The electromagnet of our bowl feeder stands in a round well of the drive's base, 92 in diameter. Its gap to the armature is only 0.5 and has to be adjustable from below. You are designing the base on which the magnet's core is fixed for good; we build 200 a year.

Take the centre of the well's floor as datum, with x along the core. The core is a stack of steel laminations, 66 x 30, whose underside belongs 7.5 above the floor. A plastic shell round it, 73.4 in x and 58.4 in y, is glued down on the same face and filled with resin. Four M6 set screws come up through the floor at x ±25, y ±22 and carry the magnet. Two M6 screws at x 0, y ±34 pull it down onto them, and their tips may come up past the part.

The magnet pulls upward with peaks of 235 N, 100 times a second. The poles must never strike.

What counts here is stiffness, as any give under the magnet's pull comes off a gap of 0.5. I use a 6 mm plate of S235, which welds readily to the core. Taken as a bar 76 wide, held 34 either side of the middle, it bends by 235 x 68³ / (48 x 206,000 x 1,368) = 0.005 mm, or 1% of the gap.

Six of the 7.5 under the core go to the plate. The other 1.5 is the height at which the set screws hold it, and so the room for lowering the magnet. The plate has no holes above them; they press on its plain underside.

The pulling screws have M6 threads in the plate itself, one diameter deep. At y ±34 they pass 1.8 outside the shell, so their tips can't reach the coil.

The outline is a disc of 88, which leaves 2 all round in the well, with two flats 76 apart. It is laser-cut, tapped, tumbled and blackened, then ground bright again where the core is welded on. Blackened after the welding, the core would keep salts from the bath between its laminations, and rust.

CAD program (build123d, mm):

```python
"""Magnet foot. The origin lies 41 under the centre of the well's floor, so that floor is at z = 41."""

from build123d import *

UP = (0, 0, 1)
DOWN = (0, 0, -1)
HIGH = (Align.CENTER, Align.CENTER, Align.MAX)
SIDES = (-1, 1)
CUT = Mode.SUBTRACT


def about(width, middle=0):
    return middle - width / 2, middle + width / 2


def rectangle(xs, ys, radius=0):
    return [(x, y, radius) if radius else (x, y) for x, y in ((xs[0], ys[0]), (xs[1], ys[0]), (xs[1], ys[1]), (xs[0], ys[1]))]


def seat(x, y, z, out=UP, along=None):
    """Where a screw or fitting bears: its z points out of the work, its x along a slot."""
    return Location(Plane((x, y, z), x_dir=along, z_dir=out))


BASE_Z = (26, 80)
WELL_R = 46
WELL_Z = 41
JACK_GAP = 1.5
MAGNET_FOOT_T = 6
CORE_W = 66
CORE_Z = WELL_Z + JACK_GAP + MAGNET_FOOT_T
MAGNET_SCREWS = [seat(0, s * 34, BASE_Z[0] + 4, DOWN) for s in SIDES]


def outline(plane, points):
    """A closed sketch through (x, y) or (x, y, corner radius)."""
    with BuildSketch(plane, mode=Mode.PRIVATE) as sketch:
        Polygon(*[point[:2] for point in points], align=None)
        for x, y, radius in (point for point in points if len(point) == 3):
            fillet(sketch.vertices().sort_by_distance((x, y, 0))[0], radius)
    return sketch.sketch


def prism(plane, points, height, mode=Mode.ADD):
    extrude(outline(plane, points), amount=height, dir=plane.z_dir, mode=mode)


def block(xs, ys, zs, mode=Mode.ADD, radius=0, frame=Pos()):
    prism(Plane(frame).offset(min(zs)), rectangle(xs, ys, radius), abs(zs[1] - zs[0]), mode)


def drill(seats, d, depth, mode=CUT):
    with Locations(*seats):
        Cylinder(d / 2, depth, align=HIGH, mode=mode)


with BuildPart() as foot:
    drill([seat(0, 0, CORE_Z)], 2 * WELL_R - 4, MAGNET_FOOT_T, Mode.ADD)
    block(about(CORE_W + 10), about(2 * WELL_R), (WELL_Z, CORE_Z), Mode.INTERSECT)
    drill(MAGNET_SCREWS, 6, 20)  # M6

result = foot.part
```
